This is the orifice of a proportional gas valve. A spring-loaded plunger with a rubber face closes it from above, and a solenoid lifts the plunger to let gas through.

Heights are from the floor of the valve chamber.
- Aluminium block: a 6.00 mm bore, 5.5 mm deep, with its mouth bevelled to 6.6 mm. Gas comes up through it.
- Outlet: a 4 mm hole in the floor, 6.5 mm from the seat's axis, which must stay open.
- Sealing edge: 3.5 mm up.
- Plunger: flat rubber face, 5.5 mm across, pressed down with 6.5 N. Fully lifted, it leaves a 0.8 mm gap.
- Flow: at least 100 normal L/min of air from 3 bar gauge at 70 °C, with the outlet near atmosphere.
- Closed: tight at 10 bar gauge below and atmosphere above.
- Clean, dry air, nitrogen or argon.
- Yearly need: 3,000.

The orifice must be large enough for the flow and small enough for the spring. At 2 mm it chokes at 0.0404 × 400,000 Pa × 3.14 mm² / √343 K = 2.74 g/s. With an assumed discharge coefficient of 0.8 that is 102 normal L/min. This is only 2% above the need, and a coefficient below 0.79 would miss it, so the flow must be measured on the first seats.

The lip is 2.4 mm outside, so 10 bar lifts the rubber with at most 4.5 N and 2.0 N of the spring's force remains. On the lip's 1.38 mm² that is 1.4 MPa, above the gas pressure. A 3.4 mm lip would be lifted with 9.1 N, and the valve would open. The top falls away conically from the lip, so the wide head stays clear of the plunger.

It is turned from 303 stainless, which cuts cleanly at a lip only 0.2 mm wide. The shank is 6.04 mm for a press fit with sealant, and tapers to 5.5 mm at its end to start straight. An 8 mm head rests on the floor and fixes the lip's height. It stays 0.5 mm clear of the outlet hole.

CAD program (OpenSCAD, mm):

```openscad
// Valve seat.

$fn = 96;

SEAT_D = 6;
SEAT_TIGHT = 0.04;
SEAT_L = 4.5;
ORIFICE = 2;
LIP_D = 2.4;
SEAT_HEAD = 8;
SEAT_H = 3.5;
eps = 0.01;

// (diameter, z) corners
SEAT_PROFILE = [
    [SEAT_D - 0.5, -SEAT_L],
    [SEAT_D + SEAT_TIGHT, 0.8 - SEAT_L],
    [SEAT_D + SEAT_TIGHT, 0],
    [SEAT_HEAD, 0],
    [SEAT_HEAD, 2],
    [LIP_D + 0.8, SEAT_H - 0.6],
    [LIP_D, SEAT_H]
];

// The half section of a round piece, from (diameter, z) corners.
module half_section(points) {
    polygon([for (p = points) [p[0] / 2, p[1]]]);
}

module turned(profile) {
    rotate_extrude()
        half_section(concat(
            [[0, profile[0][1]]],
            profile,
            [[0, profile[len(profile) - 1][1]]]
        ));
}

difference() {
    turned(SEAT_PROFILE);
    translate([0, 0, -SEAT_L - eps])
        cylinder(h = SEAT_L + SEAT_H + 2 * eps, r = ORIFICE / 2);
}
```
